Design the link between shoulder and elbow of a 6 kg welding robot, 200 a year. Measure from the shoulder axis, and to the right from the robot's middle plane. The shoulder reducer's output face is at 102, with a Ø60 recess, eight M14 on Ø84 and a Ø6 pin hole 50 from the axis; it peaks at 1,400 N·m. The elbow axis is parallel, 615 away; its reducer (pilot Ø90, twelve M6 on Ø125) seats at 158, facing the middle plane. An 88 mm square motor on the same side, 165 from the shoulder, drives the elbow by a 15 mm belt running at 200 to 215, which must be kept from spatter. The elbow pulley's shaft runs in a 3202 bearing at 177 to 193. A Ø50 cable sleeve runs along the outside, centred at 272. The turret comes out to 128, and to 132 at the ledges that carry its buffers. In a crash, a Ø32 buffer at 115, 100 from the shoulder axis, strikes the link with 28 kN from either side, and the elbow's, Ø20 at 122 and 98 from its axis, with 13 kN. The elbow turns 121° back and 150° forward from straight, and meets its buffers 2° beyond.

The link is swung all day, so it should be light, and it has to enclose a belt. A cored sand casting in A356 does both: a hollow box with 8 mm walls round the belt, tapering from about 160 mm wide at the shoulder to about 105 near the elbow. The inner face lies at 135, which clears the turret's cheek by 7 and the ledges behind its buffers by 3.

At the hub, 22 mm of metal stays under the screw heads. Peak torque puts 1,400 / 0.042 / 8 = 4.2 kN on each M14, carried by friction. The motor sits in a pocket with room to slide, so that the belt can be tensioned. On the outside, two raised walls form an open channel for the sleeve.

The shoulder's buffers meet a block 40 mm wide and 36 long. With 28 kN acting 20 mm above its root, it sees 560,000 / 10,100 = 55 MPa even if it stood free of the hub. A lug on the elbow drum does the same for the elbow's buffers.

The model, in CadQuery:

```python
"""Upper arm. x runs from the shoulder axis to the elbow, and y to the robot's left, so what lies to the right is negative."""

import math
import cadquery as cq

ARM_LENGTH = 615
ARM_LEAN = 33
ELBOW_FOLD = 121
PLAY = 0.04  # taken off the diameter of a pilot
SEAT = 0.01  # added to the diameter of a journal and taken off that of a bearing's housing
LEAD_IN = 0.5
TOOLING_D = 8  # holes that hold a casting on the mill; they are plugged afterwards
DRAFT = 1.5
PITCH = {3: 0.5, 4: 0.7, 5: 0.8, 6: 1, 8: 1.25, 10: 1.5, 12: 1.75, 14: 2}
CLEAR = {3: 3.4, 4: 4.5, 5: 5.5, 6: 6.6, 8: 9, 10: 11, 14: 15.5}
B3202_OUTSIDE, B3202_WIDTH = 35, 16
SIZE50_RECESS, SIZE50_OUT_CIRCLE, SIZE50_OUT_BOLT, SIZE50_DOWEL = 60, 84, 14, 50
SIZE32_FLANGE, SIZE32_FLANGE_TO, SIZE32_PILOT, SIZE32_CIRCLE, SIZE32_BOLT = 138, 48, 90, 125, 6
SPIGOT = 4  # how far a link's pilot enters the output flange
DRAIN_PLUG, DRAIN_SUNK, DRAIN_RUN_OUT = (8, 8), 1, 2  # thread and length, how far it lies under the surface, and the tap's lead beyond it
ELBOW_DRAIN = (270, -170, 55)
DIAMOND_PIN = (6, 16, 1, 4.4)  # diameter, length, and the head's lands and width between its reliefs
PIN_SEAT = (10, 2)
CABLE_HOLE = 32  # passes a motor's plug
SHOULDER_FACE = -102
STOP_FLANKS = (20, -20)
STOP_BLOCK_X = 96  # the block's middle, along the arm
HUB_R, HUB_OUT, HUB_FLOOR, HUB_ROOM_R = 85, -212, -126, 66
ARM_IN, ARM_PARTING, ARM_OUT, ARM_WALL = -135, -165, -303, 8
ARM_ROWS = [(20, 80), (120, 73), (220, 64), (340, 55), (470, 53), (590, 60)]  # along the arm, half width
CHANNEL_HALF, CHANNEL_FLOOR, CHANNEL_FROM, CHANNEL_TO = 36, -232, 108, 394
ELBOW_R, ELBOW_IN, ELBOW_OUT, ELBOW_FACE = 78, -112, -240, -110
ELBOW_FORWARD, ELBOW_STOP_R = 150, 114  # degrees forward from straight, and the reach of the lug that the buffers meet
ELBOW_BUFFER, ELBOW_OVERRUN = (20, 20, 6, 8), 2  # diameter, length and stud
DOG_HALF = 12
ELBOW_MOTOR_X, ELBOW_MOTOR_Y = 165.1, -189
SLIDE, SLIDE_SCREWS, SLIDE_SHIFT, SLIDE_ROOM = (124, 90, 8), (106, 72), 2, (3, 24)  # the motor's plate slides, 4 to slacken the belt and 2 to tension it
ECCENTRIC_D = 20
ELBOW_BEARING_Y = -177


def level(z):
    return cq.Plane.named("XY", (0, 0, z))


def side(y):
    """Sketch coordinates are x and z; the normal points to the robot's right."""
    return cq.Plane.named("XZ", (0, y, 0))


def across(x):
    """Sketch coordinates are y and z; the normal points along the link."""
    return cq.Plane.named("YZ", (x, 0, 0))


def polar(r, angle, about=(0, 0)):
    return about[0] + r * math.cos(math.radians(angle)), about[1] + r * math.sin(math.radians(angle))


def circle_of(d, count, first=0, about=(0, 0)):
    return [polar(d / 2, first + k * 360 / count, about) for k in range(count)]


def corners(w, h, about=(0, 0)):
    return [(about[0] + i * w / 2, about[1] + j * h / 2) for i, j in ((1, 1), (-1, 1), (-1, -1), (1, -1))]


def radial(r, angle, y, about=(0, 0)):
    """Faces outward on a drum whose axis runs along y."""
    (x, z), (u, w) = polar(r, angle, about), polar(1, angle)
    return cq.Plane((x, y, z), (0, 1, 0), (u, 0, w))


def spots(plane, points=((0, 0),), back=False):
    """Places on a plane, with z out of the metal; back: the metal lies on the normal's side."""
    return [cq.Plane(plane.toWorldCoords(p), plane.xDir, plane.zDir * (-1 if back else 1)) for p in points]


def spot(plane, point=(0, 0), back=False):
    return spots(plane, [point], back)[0]


def outline(plane, points):
    """A closed figure. A third number rounds its corner, or chamfers it if negative."""
    area = sum(a[0] * b[1] - b[0] * a[1] for a, b in zip(points, [*points[1:], points[0]]))
    ring = [cq.Vector(p[0], p[1]) for p in (points if area > 0 else points[::-1])]
    face = cq.Face.makeFromWires(cq.Wire.makePolygon(ring, close=True))
    for x, y, size in (p for p in points if len(p) > 2 and p[2]):
        corner = min(face.Vertices(), key=lambda v: math.dist(v.toTuple()[:2], (x, y)))
        face = face.fillet2D(size, [corner]) if size > 0 else face.chamfer2D(-size, [corner])
    return cq.Workplane(plane).newObject([face.moved(plane.location)])


def oblong(w, h, r=0, about=(0, 0)):
    return [(*p, r) for p in corners(w, h, about)]


def turned(profile, place):
    """Revolves a profile of (r, z) about the z of a place."""
    return outline(cq.Plane(place.origin, place.xDir, place.yDir * -1), profile).revolve(360, (0, 0), (0, 1))


def blend(casting, feature, radius):
    """Adds a feature and rounds the corners in which it meets the casting."""
    old = cq.Compound.makeCompound([*casting.edges().vals(), *feature.edges().vals()])

    def is_new(edge):
        return old.distance(cq.Vertex.makeVertex(*edge.positionAt(0.5).toTuple())) > 0.01

    return casting.union(feature).edges().filter(is_new).fillet(radius)


class Holes:
    def __init__(self, places, d, depth, kind="plain", through=False, head=None):
        self.places, self.d, self.depth = places, d, depth
        self.kind, self.through, self.head = kind, through, head


def clear(places, size, depth):
    return Holes(places, CLEAR[size], depth, "plain", True)


def tapped(places, size, depth, through=False):
    return Holes(places, size, depth, "tap", through)


def tap_drill(size):
    return round(size - PITCH[size] + 0.001, 1)


def drill_depth(holes):
    """How deep the full diameter is drilled."""
    return holes.depth + (0 if holes.through else {"tap": 3 * PITCH.get(holes.d, 0), "ream": 1.5}.get(holes.kind, 0))


def drill(body, *patterns):
    for holes in patterns:
        r, deep = holes.d / 2, drill_depth(holes)
        profile = [(0, 0), (r, 0), (r, -holes.depth)]
        if holes.head:
            profile[1:2] = [(holes.head[0] / 2, 0), (holes.head[0] / 2, -holes.head[1]), (r, -holes.head[1])]
        if deep > holes.depth:
            r = tap_drill(holes.d) / 2 if holes.kind == "tap" else r - 0.1
            profile += [(r, -holes.depth), (r, -deep)]
        profile.append((0, -deep - (0 if holes.through or holes.kind == "flat" else 0.6 * r)))
        body = body.cut(cq.Workplane(obj=cq.Compound.makeCompound([turned(profile, place).val() for place in holes.places])))
    return body


def bore(body, *seats):
    for place, steps in seats:
        profile, top = [(0, 0)], 0
        for d, depth, *fit in steps:
            profile += [(d / 2 + LEAD_IN, -top), (d / 2, -top - LEAD_IN)] if fit else [(d / 2, -top)]
            profile.append((d / 2, -depth))
            top = depth
        body = body.cut(turned([*profile, (0, -top)], place))
    return body


def gauge_seats(*places):
    """One at each joint; in the transport pose, a zeroing gauge has one pin in it and the other in the neighbour's."""
    return Holes(places, 4, 4, "fit")


def drain(place, depth):
    """The way out of a grease room, and the thread for its plug, which tightens in the run-out."""
    size, length = DRAIN_PLUG
    return Holes([place], tap_drill(size), depth), tapped([place], size, length + DRAIN_SUNK + DRAIN_RUN_OUT)


SHOULDER_GAUGE_TURN = 20
ELBOW = (ARM_LENGTH, 0)
ELBOW_FLANGE_Y, ELBOW_WEB_Y = ELBOW_FACE - SIZE32_FLANGE_TO, ELBOW_BEARING_Y - 19
SLIDE_Y = ELBOW_MOTOR_Y - SLIDE[2]
CHANNEL_MIDDLE = (CHANNEL_FROM + CHANNEL_TO) / 2
CHANNEL_SCREWS = corners(CHANNEL_TO - CHANNEL_FROM - 16, 2 * CHANNEL_HALF - 10)
OUTPUT_HOLES = circle_of(SIZE50_OUT_CIRCLE, 8, 22.5)
HUB_HOLES = clear(spots(side(SHOULDER_FACE), OUTPUT_HOLES, back=True), SIZE50_OUT_BOLT, SHOULDER_FACE - HUB_FLOOR)
HUB_SPOTS = Holes(spots(side(HUB_FLOOR), OUTPUT_HOLES), 29, 2, "flat")
HUB_TAPS = tapped(spots(side(HUB_OUT), circle_of(147, 4, 45)), 4, 8)
ELBOW_COVER_TAPS = tapped(spots(side(ELBOW_OUT), circle_of(141, 3, 15, ELBOW)), 4, 8)
CHANNEL_TAPS = tapped(spots(side(ARM_OUT), [(CHANNEL_MIDDLE + x, z) for x, z in CHANNEL_SCREWS]), 4, 8)
ELBOW_SEAT = (spot(side(ELBOW_IN), ELBOW, back=True), [(SIZE32_FLANGE + 1, ELBOW_IN - ELBOW_FLANGE_Y), (SIZE32_PILOT, ELBOW_IN - ELBOW_FLANGE_Y + 7, "fit"), (50, 61)])
ELBOW_TAPS = tapped(spots(side(ELBOW_FLANGE_Y), circle_of(SIZE32_CIRCLE, 12, 15, ELBOW), back=True), SIZE32_BOLT, 15)
ELBOW_BEARING_SEAT = (spot(side(ELBOW_WEB_Y), ELBOW), [(B3202_OUTSIDE - SEAT, ELBOW_BEARING_Y - ELBOW_WEB_Y, "fit"), (30, 24)])
ELBOW_CLIP = (37, ELBOW_BEARING_Y - B3202_WIDTH - 1.6, ELBOW_BEARING_Y - B3202_WIDTH)  # groove for a DIN 472 ring
SLIDE_TAPS = tapped(spots(side(SLIDE_Y), corners(*SLIDE_SCREWS, (ELBOW_MOTOR_X + SLIDE_SHIFT, 0)), back=True), 5, 10)
SLIDE_FRONT = SLIDE_SHIFT + SLIDE[0] / 2
ECCENTRIC_TAP = tapped(spots(side(SLIDE_Y), [(ELBOW_MOTOR_X + SLIDE_FRONT + ECCENTRIC_D / 2, SLIDE_SCREWS[1] / 2)], back=True), 5, 14)
HUB_DOWEL = Holes(spots(side(SHOULDER_FACE), [(SIZE50_DOWEL, 0)], back=True), DIAMOND_PIN[0], 9, "ream", head=PIN_SEAT)
ELBOW_GAUGE_TURN = 120
ARM_GAUGES = gauge_seats(radial(HUB_R - 1.5, SHOULDER_GAUGE_TURN - 90 - ARM_LEAN, SHOULDER_FACE - 10),
                         radial(ELBOW_R - 0.5, ELBOW_GAUGE_TURN + ELBOW_FOLD, ELBOW_IN - 8, ELBOW))
ARM_TOOLING = Holes(spots(side(CHANNEL_FLOOR), [(x, 0) for x in (165, 215, 340, 390, 440, 490)]), TOOLING_D, ARM_IN - CHANNEL_FLOOR, "plain", True)
ARM_CABLE_HOLE = Holes(spots(side(ARM_IN), [(290, 0)], back=True), CABLE_HOLE, ARM_IN - CHANNEL_FLOOR, "plain", True)
ELBOW_NIPPLE_TURN, ELBOW_NIPPLE_Y = 57, -140
ELBOW_NIPPLE_TAP = tapped([radial(ELBOW_R, ELBOW_NIPPLE_TURN, ELBOW_NIPPLE_Y, ELBOW)], 6, 9, True)
ELBOW_DRAIN_WAY, ELBOW_DRAIN_TAP = drain(radial(ELBOW_R + 0.5, *ELBOW_DRAIN[:2], ELBOW), ELBOW_DRAIN[2])
HUB_AXIS, ELBOW_AXIS = spot(side(0), back=True), spot(side(0), ELBOW, back=True)


def arm_section(x, half, wall=0):
    """Widest at the parting; it narrows to the channel on the outer side."""
    top = ARM_OUT if not wall else CHANNEL_FLOOR + wall
    lean = half + (CHANNEL_HALF - half) * (top - ARM_PARTING) / (ARM_OUT - ARM_PARTING)
    half_side = [(ARM_IN - wall, half - 4 - wall, 12 - wall), (ARM_PARTING, half - wall, 60), (top, lean - wall, 4 if wall else 0)]
    return outline(across(x), [*half_side, *[(y, -z, r) for y, z, r in half_side[::-1]]]).val().outerWire()


def lug_flanks(r):
    """The angles of the elbow lug's two flanks at a radius; each lies flat on its buffer as they meet."""
    beside = ELBOW_OVERRUN + math.degrees(math.asin((DOG_HALF + ELBOW_BUFFER[1]) / r))
    return 360 - ELBOW_FORWARD - beside, ELBOW_FOLD + beside


def arm_body():
    body = (
        cq.Workplane(obj=cq.Solid.makeLoft([arm_section(*row) for row in ARM_ROWS]))
        .cut(outline(level(-100), [(-10, HUB_OUT + 8), (HUB_R - 4, HUB_OUT + 8), (CHANNEL_FROM, ARM_OUT), (CHANNEL_FROM, -400), (-10, -400)]).extrude(200))
        .cut(outline(level(-100), [(CHANNEL_TO, ARM_OUT), (ARM_LENGTH - ELBOW_R - 2, CHANNEL_FLOOR - 4), (700, CHANNEL_FLOOR - 4), (700, -400), (CHANNEL_TO, -400)]).extrude(200))
        .cut(outline(across(0), [(ARM_OUT - 1, 27), (CHANNEL_FLOOR, 25, 10), (CHANNEL_FLOOR, -25, 10), (ARM_OUT - 1, -27)]).extrude(700))
    )
    hub = turned([(0, SHOULDER_FACE), (HUB_R - 2, SHOULDER_FACE), (HUB_R, ARM_PARTING), (HUB_R - 1.5, HUB_OUT, 2), (0, HUB_OUT)], HUB_AXIS)
    body = blend(body, hub, 6)
    drum = turned([(0, ELBOW_IN), (ELBOW_R - 1, ELBOW_IN), (ELBOW_R + 0.5, ARM_PARTING), (ELBOW_R - 1, ELBOW_OUT), (0, ELBOW_OUT)], ELBOW_AXIS)
    body = blend(body, drum, 4)
    body = body.cut(turned([(0, HUB_OUT - 60), (HUB_ROOM_R + 2, HUB_OUT - 60), (HUB_ROOM_R - 3, HUB_FLOOR, 6), (0, HUB_FLOOR)], HUB_AXIS))

    stop = oblong(36, STOP_FLANKS[0] - STOP_FLANKS[1] + 1, 3, (STOP_BLOCK_X, sum(STOP_FLANKS) / 2))
    body = body.union(outline(side(ARM_IN - 5), stop).extrude(ARM_IN - 5 - SHOULDER_FACE + 2, taper=DRAFT).faces(">Y").edges().fillet(2))

    first, last = lug_flanks(ELBOW_STOP_R)
    back, front = (polar(70, angle, ELBOW) for angle in lug_flanks(70))
    lug = [back, *[(*polar(ELBOW_STOP_R, first + (last - first) * k / 3, ELBOW), 4) for k in range(4)], front]
    body = body.union(outline(side(ARM_PARTING), lug).extrude(ARM_PARTING + 116, taper=1).faces(">Y").edges().fillet(2))
    body = body.union(outline(side(ARM_PARTING), lug).extrude(14, taper=8).faces("<Y").edges().fillet(2))
    for way in (1, -1):
        boss = outline(side(ARM_PARTING), oblong(10, 28, 1.5, (ARM_LENGTH + ELBOW_R - 2, 0))).extrude(way * 22, taper=2)
        body = body.union(boss.rotate((ARM_LENGTH, 0, 0), (ARM_LENGTH, -1, 0), 8))
    return body


def slide_outline(behind=0, ahead=0, beside=0):
    """Notched for the stop block; with room behind, ahead and beside, it is the slide's pocket."""
    back, z, r = SLIDE_FRONT - SLIDE[0] - behind, SLIDE[1] / 2 + beside, 9 + behind / 2
    half = [(SLIDE_FRONT + ahead, z, r), (back, z, r), (back, 30 - beside / 2, r), (back + 13, 20 - beside / 2, 6)]
    return [*half, *[(u, -v, r) for u, v, r in half[::-1]]]


def arm_room():
    """The belt's way from the motor pocket to the elbow drum."""
    pocket_end = ELBOW_MOTOR_X + SLIDE_FRONT + SLIDE_ROOM[1]
    rows = [(pocket_end + ARM_WALL, 62), *ARM_ROWS[3:5], (ARM_LENGTH - ELBOW_R - 4, 55)]
    belt = [(ELBOW_MOTOR_X - 32, 27, 20), (ELBOW_MOTOR_X - 32, -27, 20), (ARM_LENGTH - 40, -35), (ARM_LENGTH - 40, 35)]
    mouth, pulley = SIZE32_FLANGE / 2 - 2.5, ELBOW_R - 14
    drum = [(0, ELBOW_IN + 4), (mouth, ELBOW_IN + 4), (mouth, ELBOW_FLANGE_Y + 3), (12, ELBOW_FLANGE_Y + 3), (12, ELBOW_WEB_Y), (24, ELBOW_WEB_Y),
            (30, ELBOW_WEB_Y + 12, 4), (pulley, ELBOW_WEB_Y + 12, 6), (pulley, ELBOW_OUT - 4), (0, ELBOW_OUT - 4)]
    return (
        cq.Workplane(obj=cq.Solid.makeLoft([arm_section(x, half, ARM_WALL) for x, half in rows]))
        .union(outline(side(SLIDE_Y + 3.5), belt).extrude(SLIDE_Y + 3.5 - CHANNEL_FLOOR - ARM_WALL))
        .union(outline(side(SLIDE_Y), slide_outline(*SLIDE_ROOM, 2)).extrude(SLIDE_Y - ARM_IN - 1).translate((ELBOW_MOTOR_X, 0, 0)))
        .union(turned(drum, ELBOW_AXIS))
    )


arm = arm_body().cut(arm_room())
pilot_r = (SIZE50_RECESS - PLAY) / 2
arm = arm.union(turned([(0, 0), (pilot_r, 0), (pilot_r, SPIGOT, -LEAD_IN), (0, SPIGOT)], spot(side(SHOULDER_FACE), back=True)))
arm = bore(arm, ELBOW_SEAT, ELBOW_BEARING_SEAT)
arm = arm.cut(cq.Workplane(side(ELBOW_CLIP[2])).center(*ELBOW).circle(ELBOW_CLIP[0] / 2).extrude(ELBOW_CLIP[2] - ELBOW_CLIP[1]))
arm = drill(arm, HUB_HOLES, HUB_SPOTS, HUB_DOWEL, HUB_TAPS, ELBOW_COVER_TAPS, CHANNEL_TAPS, ELBOW_TAPS, SLIDE_TAPS, ECCENTRIC_TAP, ARM_TOOLING, ARM_CABLE_HOLE, ELBOW_NIPPLE_TAP,
            ELBOW_DRAIN_WAY, ELBOW_DRAIN_TAP, ARM_GAUGES)

result = arm
```
